This part closes the top of a small air gripper, holds most of its cylinder and bolts to the robot. Measure from the centre of the joint face, Z towards the robot, front at -Y; mm.

- Housing: 42x27; seat 23.5 across, floor at z -4; M3 threads on 29x10 for countersunk M3x12 screws; 2 mm dowel at (-18.5, 5.5), standing 3 out.
- Seat seal: O-ring 21.5x1.
- Piston: 20 H7 seal bore; its top stops at z 6, and it travels 4 down. Its seal groove then spans z -2.2 to -0.2.
- Robot plate, no higher than z 12: M4 on 35x20; 3 mm dowels 35 apart; M3 air ports 25 apart.
- M5 fittings, 4 mm studs, 23 apart, front and rear. Left air goes above the piston, right air down at (12, -8.4), where an O-ring 1.5x1 in a recess in the housing seals against this part's flat face.
- Pressure: 8 bar. Keep it light.
- Quantity: 1,000 a year.

At its lowest point the piston's seal lies below the joint face. The bore therefore continues through a spigot 3.2 mm long, and the seal never crosses the joint. The spigot is 23.4 mm across. Behind its O-ring groove 0.93 mm of wall remains, which 8 bar loads to about 0.8 x 10 / 0.93 = 9 MPa.

7075-T6 keeps the part light. It is milled from bar, and hard anodising gives the seal a hard bore. The bore is cut to 20.035 mm, because the coat closes it by about 0.025 mm.

The floor above the piston is 3 mm thick, which makes the cap 9 mm high. One 1.5 mm gallery on each side links the front, rear and top ports. The left gallery meets the bore in a milled crescent, and the right one drops through a riser. The M5 threads are 5.6 mm deep, so that a 4 mm stud clears the tap's lead. The screw heads sink 0.3 mm below the mounting face.

CAD program (CadQuery, mm):

```python
"""Cap."""

import math
import cadquery as cq

LENGTH, WIDTH = 42, 27
HOUSING_H, CAP_H = 25, 9
SEAM_CHAMFER, CAP_CHAMFER = 0.2, 0.3
LEAD_IN = 0.3
DRILL_POINT = 140
REAM_STOCK, REAM_ROOM = 0.2, 0.6  # a reamed hole is drilled this much smaller, and this much deeper
M3 = (3, 0.5, 2.5)
M4 = (4, 0.7, 3.3)
M5 = (5, 0.8, 4.2)
M3_CLEAR = 3.2
STROKE = 4  # each jaw, and the piston
MOUNT_PITCH = (35, 20)  # M4, to the robot's adapter plate
LOCATOR_PITCH, LOCATOR_D, LOCATOR_MOUTH = 35, 3, 3.2  # H7, for ISO 8734 dowels
LOCATOR_DEPTH = 5
SCREW_PITCH = (29, 10)
SCREW_BORE_D = 6.2
SCREW_SINK_D, SCREW_BORE_DEPTH = 6, 0.5  # a countersink in the floor of a shallow counterbore
DIRECT_PITCH = 25
DIRECT_MOUTH = 3.4
DIRECT_TAP, DIRECT_DRILL = 4.3, 5.8
PORT_PITCH, PORT_Z = 23, 4  # M5 x 0.8 air ports; height above the cap's joint face
PORT_MOUTH = 5.4  # a fitting's washer seals on the flat face round it
PORT_TAP, PORT_DRILL = 5.6, 6.6  # a fitting's 4 mm stud, and two pitches for the bottoming tap's lead
BORE_D = 20
BORED_D = BORE_D + 0.035  # anodising closes it by 0.025, to the middle of H7
SEAT_D, SEAT_Z = 23.5, 21  # the housing's seat for the spigot, and its floor's height above the housing's far face, which lies HOUSING_H below the joint
SPIGOT_D, SPIGOT_L = SEAT_D - 0.1, 3.2
PISTON_H = 6
BORE_DEPTH = SEAT_Z + STROKE + PISTON_H - HOUSING_H
SEAL_LEAD, SEAL_ANGLE = 0.6, 30  # lead-ins that a seal passes
DOWEL_AT = (-18.5, 5.5)
DOWEL_D = 2
DOWEL_SLIP = 0.05
DOWEL_DEPTH, DOWEL_MOUTH = 3.3, 2.4  # its hole in the cap; its lead-ins
CAP_GROOVE = (21.9, 1.3, -1.5)
AIR_D = 1.5
RISER_AT = (12, -8.4)
CRESCENT_H = 1.5
OPEN_CRESCENT = (10, 6.8, PORT_Z)
SIDES = (
    cq.Plane((0, -WIDTH / 2, 0), (1, 0, 0), (0, -1, 0)),
    cq.Plane((0, WIDTH / 2, 0), (-1, 0, 0), (0, 1, 0)),
)  # front and rear; their y is the height
SEAL_FLARE = SEAL_LEAD * math.tan(math.radians(SEAL_ANGLE))


def corners(pitch):
    """The four points of a rectangular hole pattern."""
    return [(i * pitch[0] / 2, j * pitch[1] / 2) for i, j in ((-1, -1), (1, -1), (1, 1), (-1, 1))]


def pair(pitch, y=0):
    """Two points, evenly to the left and right of the middle."""
    return [(-pitch / 2, y), (pitch / 2, y)]


def point_length(d):
    """How far a drill's point reaches past its full diameter."""
    return d / 2 / math.tan(math.radians(DRILL_POINT / 2))


def blind_hole(d, depth, drill_d, drill_depth, mouth):
    """A tapped or reamed hole down from z = 0, with its drilling, drill point and countersunk mouth."""
    profile = [
        (0, 0),
        (0, -drill_depth - point_length(drill_d)),
        (drill_d / 2, -drill_depth),
        (drill_d / 2, -depth),
        (d / 2, -depth),
        (d / 2, (d - mouth) / 2),
        (mouth / 2, 0),
    ]
    return cq.Workplane("XZ").polyline(profile).close().revolve(360, (0, 0, 0), (0, 1, 0)).val()


locator = blind_hole(LOCATOR_D, LOCATOR_DEPTH, LOCATOR_D - REAM_STOCK, LOCATOR_DEPTH + REAM_ROOM, LOCATOR_MOUTH)
direct_port = blind_hole(M3[0], DIRECT_TAP, M3[2], DIRECT_DRILL, DIRECT_MOUTH)
port = blind_hole(M5[0], PORT_TAP, M5[2], PORT_DRILL, PORT_MOUTH)
dowel_hole = blind_hole(DOWEL_D + DOWEL_SLIP, DOWEL_DEPTH, DOWEL_D - REAM_STOCK, DOWEL_DEPTH + REAM_ROOM, DOWEL_MOUTH)

cap = (
    cq.Workplane("XY")
    .box(LENGTH, WIDTH, CAP_H, centered=(True, True, False))
    .faces(">Z").edges().chamfer(CAP_CHAMFER)
    .faces("<Z").edges().chamfer(SEAM_CHAMFER)
)

# Spigot with its O-ring groove
spigot, bore = SPIGOT_D / 2, BORED_D / 2
groove_r, groove_w, groove_z = CAP_GROOVE[0] / 2, CAP_GROOVE[1], CAP_GROOVE[2]
cap = cap.union(
    cq.Workplane("XZ")
    .polyline([
        (0, 0),
        (0, -SPIGOT_L),
        (spigot - LEAD_IN, -SPIGOT_L),
        (spigot, LEAD_IN - SPIGOT_L),
        (spigot, groove_z - groove_w / 2),
        (groove_r, groove_z - groove_w / 2),
        (groove_r, groove_z + groove_w / 2),
        (spigot, groove_z + groove_w / 2),
        (spigot, 0),
    ])
    .close()
    .revolve(360, (0, 0, 0), (0, 1, 0))
)

# Cylinder bore
cap = cap.cut(
    cq.Workplane("XZ")
    .polyline([
        (0, -SPIGOT_L),
        (bore + SEAL_FLARE, -SPIGOT_L),
        (bore, SEAL_LEAD - SPIGOT_L),
        (bore, BORE_DEPTH),
        (0, BORE_DEPTH),
    ])
    .close()
    .revolve(360, (0, 0, 0), (0, 1, 0))
)

# Opening air: a crescent from the left gallery to the top of the bore
cap = cap.cut(
    cq.Workplane("XY", origin=(-OPEN_CRESCENT[1], 0, OPEN_CRESCENT[2]))
    .circle(OPEN_CRESCENT[0] / 2)
    .extrude(CRESCENT_H)
)

# Mounting face: threads, dowel holes, sunk cap screw holes and direct ports
cap = (
    cap.faces(">Z").workplane(origin=(0, 0, 0))
    .pushPoints(corners(MOUNT_PITCH)).hole(M4[2 - 2], CAP_H)
    .pushPoints(pair(LOCATOR_PITCH)).cutEach(lambda loc: locator.moved(loc), True)
    .pushPoints(corners(SCREW_PITCH)).hole(SCREW_BORE_D, SCREW_BORE_DEPTH)
    .pushPoints(pair(DIRECT_PITCH)).cutEach(lambda loc: direct_port.moved(loc), True)
    .faces(">Z").workplane(offset=-SCREW_BORE_DEPTH, origin=(0, 0, 0))
    .pushPoints(corners(SCREW_PITCH)).cskHole(M3_CLEAR, SCREW_SINK_D, 90, CAP_H)
)

# Air ports
for side in SIDES:
    cap = (
        cap.copyWorkplane(cq.Workplane(side))
        .pushPoints(pair(PORT_PITCH, PORT_Z))
        .cutEach(lambda loc: port.moved(loc), True)
    )
cap = cap.copyWorkplane(cq.Workplane(SIDES[0])).pushPoints(pair(PORT_PITCH, PORT_Z)).hole(AIR_D, WIDTH)

# Joint face: the riser from the right port, and the dowel hole
cap = cap.cut(cq.Workplane("XY").center(*RISER_AT).circle(AIR_D / 2).extrude(PORT_Z))
cap = cap.cut(cq.Workplane(obj=dowel_hole.moved(cq.Location((*DOWEL_AT, 0), (180, 0, 0)))))

result = cap
```
